The cross beam of a tracked chassis passes over the lower run of each rubber track, inside the loop. A stone can push the track up there, and its guide lugs must not strike the beam. Something fixed under the beam has to catch the track first.

Datum: the beam's underside, above the track's middle.
- Beam: 40 mm wide along the track. A side beam at the same level continues forward from it.
- Track's inner face: 40 mm below the datum when it lies flat. It moves both ways at up to 0.72 m/s.
- Two rows of lugs, 26 mm high, leave a lane 26 mm wide between them.
- The lane has windows 28 mm long every 60 mm, with steel-cored rubber between.
- Load: 1,110 N.
- Mud and grit. 200 a year.

A plate on edge fits the lane. At 10 mm thick it leaves 8 mm to the lugs on each side. I cut it from S235 by laser and weld its top edge under both beams.

It is 33 mm high, so its sole hangs 7 mm above the track. The lugs have 14 mm below the beam, and still have 7 when the track touches.

The sole must not drop into a window. Its flat is 53 mm long after rounding, so at least 25 mm always bears on a core: 1,110 / (10 x 25) = 4.4 MPa. Both ends rise 11 mm over 22, so that cores slide on in either direction. The lower corners have a 6 mm radius, and the piece is tumbled, because a laser-cut edge would shave the rubber.

CAD program (build123d, mm):

```python
"""Track runner. Stands on edge between the two rows of guide lugs; its sole lies on y = 0."""

from build123d import *

BAND_IN = 16
TREAD_OUT = 24
ROAD_D = 140
ROAD_Z = TREAD_OUT + BAND_IN + ROAD_D / 2
SIDE_TUBE = (40, 60, 4)
BEAM_BOTTOM = ROAD_Z - SIDE_TUBE[1] / 2
RUNNER_L, RUNNER_TOP, RUNNER_SOLE, RUNNER_NOSE, RUNNER_T, RUNNER_R, RUNNER_GAP = 100, 70, 56, 11, 10, 6, 7
RUNNER_H = BEAM_BOTTOM - TREAD_OUT - BAND_IN - RUNNER_GAP

half = [(RUNNER_SOLE / 2, 0), (RUNNER_L / 2, RUNNER_NOSE), (RUNNER_TOP / 2, RUNNER_H)]
with BuildPart() as runner:
    with BuildSketch() as outline:
        Polygon(*half, *[(-x, y) for x, y in half[::-1]], align=None)
        fillet([v for v in outline.vertices() if v.Y < RUNNER_H - 1], RUNNER_R)
    extrude(amount=RUNNER_T)

result = runner.part
```
